To hold a soldering gun's hot copper tip, a hollow screw slides over each 2.5 mm wire leg and presses the leg's hooked end against the floor of a brass socket. The socket has an M8 x 0.75 thread, 6.25 mm deep, and the hook's near side lies 5.1 mm behind the socket's front face. All the force must go into the wire, because 430 A crosses that contact. Users tighten it to 1 N m with an ordinary spanner; a second one sits 12.5 mm away, centre to centre. Yearly need: 300,000.

The shank has to bottom on the wire before the head meets the socket. I make it 6.4 mm long, so 1.3 mm stays open under the head. A thread relief 7 mm across fills that length.

Hexagon brass bar, 8 mm across flats, gives the spanner faces without milling and just yields the 8 mm thread, so the nut is turned, threaded and drilled in one chucking. The head is 4 mm high.

The 3.2 mm bore slides easily on the wire. A small countersink at its inner end beds on the wire's bend, and round it a flat land 1.5 mm wide presses the hook. The relief is the weakest section in torsion: 1 N m gives about 1,000 x 3.5 / 225 = 16 MPa, which is little for brass.

The model, in CadQuery:

```python
"""Tip nut. Along z from the underside of its head; thread M8 x 0.75. Its end has a land 1.5 wide, and the countersink beds on the bend of the tip."""

import math

import cadquery as cq

THREAD_D = 8
NUT_AF, NUT_HEAD, NUT_FACE_D = 8, 4, 6.4
NUT_SHANK, NUT_BORE, NUT_SINK, RELIEF_D, RELIEF_W, CHAMFER = 6.4, 3.2, 0.4, 7, 1.3, 0.5  # tightened to 1 N m


def turned(profile):
    """A body of revolution about z through (r, z) corners."""
    return cq.Workplane("XZ").polyline(profile).close().revolve(360, (0, 0, 0), (0, 1, 0))


r, bore, corner = THREAD_D / 2, NUT_BORE / 2, NUT_AF * 0.6
head = turned([(bore, -NUT_HEAD), (NUT_FACE_D / 2, -NUT_HEAD), (corner, corner - NUT_FACE_D / 2 - NUT_HEAD), (corner, 0), (bore, 0)])
shank = turned([(bore, 0), (RELIEF_D / 2, 0), (RELIEF_D / 2, RELIEF_W), (r, RELIEF_W), (r, NUT_SHANK - CHAMFER), (r - CHAMFER, NUT_SHANK), (bore + NUT_SINK, NUT_SHANK), (bore, NUT_SHANK - NUT_SINK)])

result = (
    cq.Workplane("XY")
    .polygon(6, NUT_AF / math.cos(math.pi / 6))
    .extrude(-NUT_HEAD)
    .intersect(head)
    .union(shank)
)
```
